A router's control case sits tilted on top of its stand, and two short supports carry it, 80 mm to each side of a central cable hole; that makes 120 a year. From the stand's level top plate as datum, the underside of the case slopes at 30 degrees and crosses each support's axis 61 mm up. The case weighs about 20 kg with its centre some 90 mm behind the supports, and an operator may push or pull its handles with 100 N, 315 mm above the plate.

Cables have their own hole in the middle, so the neck only has to carry load. A piece of round tube is the simplest answer: S235, 35 mm across with a 3 mm wall.

The lower end is sawn square for the level plate and the upper end at 30 degrees for the case. On its axis the tube is 61 mm long, 71 mm on the long side and 51 mm on the short. Both ends then sit flat and are welded all round, and the saw cut itself sets the case's tilt.

The case's weight gives about 18 N·m and a push 32 N·m more, shared by two tubes. Over a section modulus of 2,225 mm³ that is 11 MPa, so the case won't nod when someone presses a key. The necks are powder-coated together with the console.

The model, in OpenSCAD:

```openscad
// Console neck.

$fn = 96;

eps = 0.01;
GUARD_WALL = 3;
STEM_TOP = 810;
NECK_D = 35;
NECK_Y = -2520;
NECK_PLATE = 5;
CASE_AT = [0, -2600, 922];
CASE_TILT = 30;
NECK_L = CASE_AT[2] - (NECK_Y - CASE_AT[1]) * tan(CASE_TILT) - STEM_TOP - NECK_PLATE;

module disc(d, low, high) {
    translate([0, 0, low])
        cylinder(d = d, h = high - low);
}

module neck() {
    difference() {
        disc(NECK_D, 0, 2 * NECK_L);
        disc(NECK_D - 2 * GUARD_WALL, -eps, 2 * NECK_L + eps);
        translate([0, 0, NECK_L])
            rotate([-CASE_TILT, 0, 0])
                translate([-NECK_L, -NECK_L, 0])
                    cube(2 * NECK_L);
    }
}

neck();
```
